A pneumatic clamp's cylinder needs a removable rear closure, which also stops the piston at the end of its pull stroke.

Measured forward from the cylinder's rear face:
- The mouth is 45 mm in diameter to a depth of 8 mm; beyond it the bore is 40 mm, with a 30 degree lead-in for seals from 8 to 9 mm.
- A circlip holds the closure from behind, with its front face at 5 mm.
- The piston's flat rear face must stop at 16 mm. A nut 18.5 mm across its corners, and a stud's end, stand up to 5 mm behind that face.
- Air enters through a 2.5 mm hole in the bore wall, centred at 14.5 mm. It must reach the piston while the piston is seated.

Duty: 6 bar, which is 754 N on the full bore; the piston arrives with up to 633 N behind it, at 1 s a stroke. No leak to the rear. Quantity: 600 a year.

Every feature but one is round, so the piece is turned from 6061 bar and anodised.

A 44.9 mm rim, 2.8 mm thick, sits between the circlip and the mouth's step with 0.2 mm to spare. The 39.9 mm body carries a 2 mm O-ring in a groove of 36.8 mm root: the 1.6 mm gap squeezes the cord by 20%. This body ends 12.8 mm from the cylinder's rear, short of the air hole, which starts at 13.25 mm. From there a 34 mm nose leaves a 3 mm ring of space for the air.

The nose's face is the piston's stop. A recess 22 mm wide and 6 mm deep clears the stud by 1 mm and leaves a 5 mm floor. A seated piston would close the recess off from the air, so a slot 4 mm wide and 2 mm deep is milled across the face. The remaining ring carries 633 / 480 = 1.3 MPa.

The part in CadQuery (millimetres):

```python
"""Cylinder bottom. z = 0 is its rear face, on the circlip, 5 mm forward of the cylinder's rear face; z runs forward."""

import cadquery as cq

LEAD = 0.5
BORE = 40
MOUTH_D = 45
BOTTOM_RIM, BOTTOM_LAND, BOTTOM_L, BOTTOM_NOSE_D, BOTTOM_PLAY = 2.8, 7.8, 11, 34, 0.1  # the rim leaves the circlip 0.2
BOTTOM_GROOVE = (4, 2.7, 36.8)  # start, width, root diameter, for O-ring 36 x 2
NUT_ROOM_D, BOTTOM_ROOM, AIR_SLOT_W, AIR_SLOT_DEPTH = 22, 6, 4, 2


def half_section(points):
    """Half the section of a turned piece, from (diameter, z) points."""
    return cq.Workplane("XZ").polyline([(d / 2, z) for d, z in points]).close()


def groove(d, start, width, root):
    return [(d, start), (root, start), (root, start + width), (d, start + width)]


rim, plug = MOUTH_D - BOTTOM_PLAY, BORE - BOTTOM_PLAY
bottom = (
    half_section([(0, 0), (rim, 0), (rim, BOTTOM_RIM), (plug, BOTTOM_RIM), *groove(plug, *BOTTOM_GROOVE),
                  (plug, BOTTOM_LAND - LEAD), (plug - 2 * LEAD, BOTTOM_LAND), (BOTTOM_NOSE_D, BOTTOM_LAND),
                  (BOTTOM_NOSE_D, BOTTOM_L), (0, BOTTOM_L)])
    .revolve(360, (0, 0), (0, 1))
    .faces(">Z").workplane(origin=(0, 0, BOTTOM_L))
    .hole(NUT_ROOM_D, BOTTOM_ROOM)
    .faces(">Z").workplane(origin=(0, 0, BOTTOM_L))
    .rect(BORE, AIR_SLOT_W).cutBlind(-AIR_SLOT_DEPTH)  # lets air under the seated piston
)

result = bottom
```
